- Joins the magnet ring of an outrunner motor to its shaft, and lets cooling air in.
- Heights from the motor's mounting face.
- Steel ring: 20.00 bore, 22 outside, top edge at z = 13.
- Fourteen magnets line the ring, each 3.47 wide and 0.8 thick, with their tops at z = 12. They must be evenly spaced.
- Shaft: 3.01 in diameter from z = 13.5 to 18, with a flat centred on z = 16.
- A washer on the upper bearing touches the cover at z = 13.5. The coils reach z = 13.1, out to about radius 8.3. The stator's iron, 18 across, stands still inside the ring up to z = 12.3.
- A propeller clamp turns with it above z = 21.
- 0.11 N m at peak, up to 8,000 rpm, 12 W of heat in the coils.
- 12,000 pieces a year.

Ring and shaft must run true to each other, so I turn spigot and bore in one chucking, from 6061 bar. The spigot is 20.04, a 0.04 press in the ring, and reaches 3 mm down. Its bore is 18.5, so it runs 0.25 clear of the stator all round.

Its lower 2 mm is milled into fourteen notches, 3.55 wide. Each magnet's end slides into one, so the cover spaces the magnets and keys them against turning. The upper 1 mm stays whole.

Under the cover the ceiling is flat at z = 13.5, clear of the coils by 0.4. On top it rises as a cone, from 14 at the rim to 16 at the hub, so the metal is thickest where the torque passes to the shaft. The hub is 8.4 across and gives an M2 grub screw 2.7 mm of wall at z = 16.

Four curved vents, 4.8 wide, open about 140 mm² to the air. One of them lines up with the grub screw and lets the key in.

The part in CadQuery (millimetres):

```python
"""Rotor cover."""

import math

import cadquery as cq

MOTOR_D = 22
RING_Z, RING_H, RING_BORE = 4.5, 8.5, 20  # the ring's wall carries the magnets' flux
MAGNETS = 14
MAGNET_T = 0.8
MAGNET_H = 7.5
COVER_Z = RING_Z + RING_H
SPIGOT_H, SPIGOT_BORE, CEILING_Z = 3, 18.5, 13.5
MAGNET_NOTCH_W, MAGNET_SEAT_Z = 3.55, RING_Z + MAGNET_H  # notches in the spigot space the magnets and key them to the cover
COVER_RIM_Z, COVER_CONE_Z, COVER_HUB_Z, COVER_HUB_D = 14, 16, 18, 8.4
VENT_R, VENT_W, VENT_ARC = 6.8, 4.8, 30
GRUB_Z = 16
GRUB_D = 2
RING_PRESS = 0.04  # interference of the cover in the ring
SHAFT_D = 3
LEAD_IN = 0.3


def polar(radius, angle):
    """The (x, y) point at a radius and an angle in degrees."""
    return radius * math.cos(math.radians(angle)), radius * math.sin(math.radians(angle))


r, hub, bore, spigot = MOTOR_D / 2, COVER_HUB_D / 2, SHAFT_D / 2, (RING_BORE + RING_PRESS) / 2
low = COVER_Z - SPIGOT_H
cover = (
    cq.Workplane("XZ")
    .polyline([
        (bore, CEILING_Z), (SPIGOT_BORE / 2, CEILING_Z), (SPIGOT_BORE / 2, low), (spigot - 0.1, low), (spigot, low + 0.2), (spigot, COVER_Z),
        (r, COVER_Z), (r, COVER_RIM_Z), (hub, COVER_CONE_Z), (hub, COVER_HUB_Z - 2 * LEAD_IN), (hub - 2 * LEAD_IN, COVER_HUB_Z),
        (bore + LEAD_IN, COVER_HUB_Z), (bore, COVER_HUB_Z - LEAD_IN)])
    .close()
    .revolve(360, (0, 0), (0, 1))
)

notches = (
    cq.Workplane("XY", origin=(0, 0, low))
    .polarArray(spigot, 0, 360, MAGNETS)
    .rect(4 * MAGNET_T, MAGNET_NOTCH_W)
    .extrude(MAGNET_SEAT_Z - low)
)
cover = cover.cut(notches)

inner, outer, half = VENT_R - VENT_W / 2, VENT_R + VENT_W / 2, VENT_ARC / 2
vent = (
    cq.Workplane("XY", origin=(0, 0, low))
    .moveTo(*polar(inner, -half))
    .threePointArc((inner, 0), polar(inner, half))
    .tangentArcPoint(polar(outer, half), relative=False)
    .threePointArc((outer, 0), polar(outer, -half))
    .tangentArcPoint(polar(inner, -half), relative=False)
    .close()
    .extrude(COVER_HUB_Z - low)
)
for i in range(4):
    cover = cover.cut(vent.rotate((0, 0, 0), (0, 0, 1), 90 * i))

# the grub screw is reached through a vent
grub = cq.Workplane("YZ").center(0, GRUB_Z).circle(GRUB_D / 2).extrude(VENT_R)
cover = cover.cut(grub)

result = cover
```
